A battery cover slides on to its floor from the side of the car. While someone fits the screws, it must hang at the right height by itself. Design the ledge inside the cover that does this; each cover has one at both of its side walls.

Datum is the cover's lower edge, at its inboard end. The cover is 1.5 mm sheet aluminium, 325 mm long and 225 mm high, and weighs about 1.4 kg with its end plate. The floor has an upright steel lip, 2 mm thick, 0.1 mm inside the cover's wall. The lip's top is 34 mm up and runs to 313 mm, where a 10 mm slope begins. The battery stands 43 mm from the wall.

Outdoors; 120 a year.

The ledge has to reach over a 2 mm lip, slide along it without catching, and join a thin aluminium wall.

It is a strip of 5052 aluminium, 4 mm thick, the same metal family as the wall, so it can be welded on. Standing against the wall, it covers the whole lip with 1.9 mm to spare and stays far from the battery.

The strip is 260 mm long, from 35 to 295 mm, so the cover cannot tilt on the lip. It is 12 mm high, and its lower edge sits 34 mm up, at the lip's top. When it rests there, the cover's screw holes line up with the floor's.

Both lower corners are cut at 45 degrees, 6 mm high. With the lip's own slope they lift the cover into place if it arrives a little low. Both ends are equal, so one piece fits either wall.

It is laser cut, tumbled, and coated with the cover.

The part in CadQuery (millimetres):

```python
"""Pod rest. Welded inside the cover; it rides up on the floor's lip and rests there with the screw holes in line.

The origin is the middle of its lower edge, on the cover's wall: 165 mm from the cover's inboard end and 34 mm up.
x runs along the wall, y up, z into the cover. POD_REST_X counts from the car's middle, 165 mm inboard of the cover's end.
"""

import cadquery as cq

PLATE = 4
POD_REST_X = (200, 460)
POD_REST_H = 12

half, ramp = (POD_REST_X[1] - POD_REST_X[0]) / 2, POD_REST_H / 2

result = (
    cq.Workplane("XY")
    .polyline([(ramp - half, 0), (half - ramp, 0), (half, ramp), (half, POD_REST_H), (-half, POD_REST_H), (-half, ramp)])
    .close()
    .extrude(PLATE)
)
```
